The dust bin of a grinding robot stands on a steel deck, 4.76 mm thick, above the blower. Users lift it some 30 mm and slide it off sideways. Five small guides on the deck must bring it back to its place, over the blower's seal.

Heights are from the deck's top; depths are from the bin's outer face, inward.

- The bin's walls are 1.9 thick and reach down to the deck
- The bin's floor begins at height 28
- Play between guide and wall: 1 mm
- The bin may arrive several millimetres off, and is set down blind
- Side load: 100 N on one guide, from a full bin on a ramp with a knock
- Abrasive dust, damp
- 600 a year

The guide works inside the bin's wall, where nobody catches a sleeve or a hose on it. It is a flat tab standing on edge, cut from the same 4.76 mm plate as the deck and welded to it. Laser cutting gives the whole shape, with no bend.

Its upright face lies 2.9 mm in: 1.9 of wall and 1 of play. That face is 10 mm high. Above it the edge slopes back 5 mm over the next 10, so a bin that lands up to 5 mm further off still slides into place.

The tab ends at 20 mm. That leaves 8 under the bin's floor, and a 30 mm lift clears it.

It is 20 mm deep in the direction of the push. With 100 N at the top of the upright face, the bending stress at the foot is 1,000 / 317 = 3 MPa, so the weld can be short. It runs along the tab's two flat sides and stops 5 mm before the upright face: a bead round that end would fill the 1 mm of play, and the bin's wall would stand on it.

The model, in CadQuery:

```python
"""Bin guide. It stands on the blower deck and centres the bin.

y is up, from the deck's top; z points out of the bin, from its outer face, so depths are negative.
"""

import cadquery as cq

T19 = 1.9
T5 = 4.76
GUIDE_TAB = 20
GUIDE_PLAY = 1

face = -T19 - GUIDE_PLAY
tab = (
    cq.Workplane("YZ")
    .workplane(offset=-T5 / 2)
    .polyline([
        (0, face),
        (GUIDE_TAB / 2, face),
        (GUIDE_TAB, face - 5),
        (GUIDE_TAB, face - GUIDE_TAB),
        (0, face - GUIDE_TAB),
    ])
    .close()
    .extrude(T5)
)

result = tab
```
